- Hangs a friction roller between two steel cones and moves it along them to change speed.
- Datum: the roller's axis, level.
- Roller: 22 mm across and 5 mm wide, on a ball bearing with a 4 mm bore, held by an M4 screw. The bearing's inner ring is 6.9 mm across outside; its outer ring begins at 7.4 mm and must turn free.
- Cones: the gap between them is 22 mm at the roller's axis and widens above it.
- Shifting bar: 12 mm round, parallel to the roller's axis, 52 mm above it and 3.7 mm to one side. It has a notch 6.1 mm wide with its floor 4 mm below the bar's centre, and an M3 screw comes down through it.
- Load: 12 N along the roller's axis, if the speed is changed with the cones at rest.
- Runs dry. 2,000 a year.

A flat arm does this, milled from 6061 bar. It is 6 mm thick, so it drops into the 6.1 mm notch and is squared by it, and one M3 screw into its top end is enough to hold it.

The arm is 12 mm wide, which leaves about 5 mm to each cone at the tightest place. It leans 3.7 mm over its height to meet the shifting bar. The lower corners are rounded and the upper ones chamfered.

Around the M4 thread stands a boss 6.6 mm across and 1 mm high. It touches only the bearing's inner ring and holds the roller's face off the arm.

Shifting at rest bends the arm across its thin side: 12 N × 48 mm on a section modulus of 72 mm³ gives 8 MPa, and the roller moves about 0.03 mm. Steel would add mass for nothing.

The model, in CadQuery:

```python
"""Roller carrier, drawn lying flat: z is the roller's axis, and y points up in use."""

import math
import cadquery as cq

COARSE = {3: 0.5, 4: 0.7, 5: 0.8, 6: 1, 8: 1.25}

play = 0.05
module = 1
drive_z = 78
motor_y = -12
cone_centres = 48
roller_x = -45
roller_y = motor_y + cone_centres / 2
cone_angle = 15
knob_x = -42
speed_teeth = 22
speed_rack_d = 12
speed_rack_z = 130
speed_rack_y = speed_teeth * module / 2 + speed_rack_d / 2 - module + play
roller_across = (roller_y * math.cos(math.radians(cone_angle))
                 - (roller_x - knob_x) * math.sin(math.radians(cone_angle)))
carrier_thick, carrier_width, carrier_boss, carrier_seat = 6, 12, 1, 4
carrier_boss_d = 6.6
carrier_top, carrier_lean = speed_rack_z - carrier_seat - drive_z, speed_rack_y - roller_across
axle_d = 4
screw_d, screw_depth = 3, 8


def pilot_of(d, depth):
    """Diameter and depth of the drill that goes first."""
    return round(d - COARSE[d] - 0.001, 1), depth + 3 * COARSE[d]


def carrier_sketch():
    half = carrier_width / 2
    return (
        cq.Sketch()
        .polygon([
            (-half, -6),
            (half, -6),
            (-carrier_lean + half, carrier_top),
            (-carrier_lean - half, carrier_top),
            (-half, -6),
        ])
        .vertices("<Y").fillet(5)
        .reset()
        .vertices(">Y").chamfer(2.6)
        .reset()
    )


pilot_d, pilot_depth = pilot_of(screw_d, screw_depth)
screw_hole = (
    cq.Workplane("XY", origin=(-carrier_lean, carrier_top, carrier_thick / 2))
    .polyline([
        (0, 0),
        (screw_d / 2, 0),
        (screw_d / 2, -screw_depth),
        (pilot_d / 2, -screw_depth),
        (pilot_d / 2, -pilot_depth),
        (0, -pilot_depth - 0.3 * pilot_d),
    ])
    .close()
    .revolve(360, (0, 0), (0, 1))
)

carrier = (
    cq.Workplane("XY")
    .placeSketch(carrier_sketch())
    .extrude(carrier_thick)
    .faces(">Z").workplane(origin=(0, 0, carrier_thick))
    .circle(carrier_boss_d / 2).extrude(carrier_boss)  # bears on the inner ring only
    .faces(">Z").workplane(origin=(0, 0, carrier_thick + carrier_boss))
    .hole(axle_d)
    .cut(screw_hole)
)

result = carrier
```
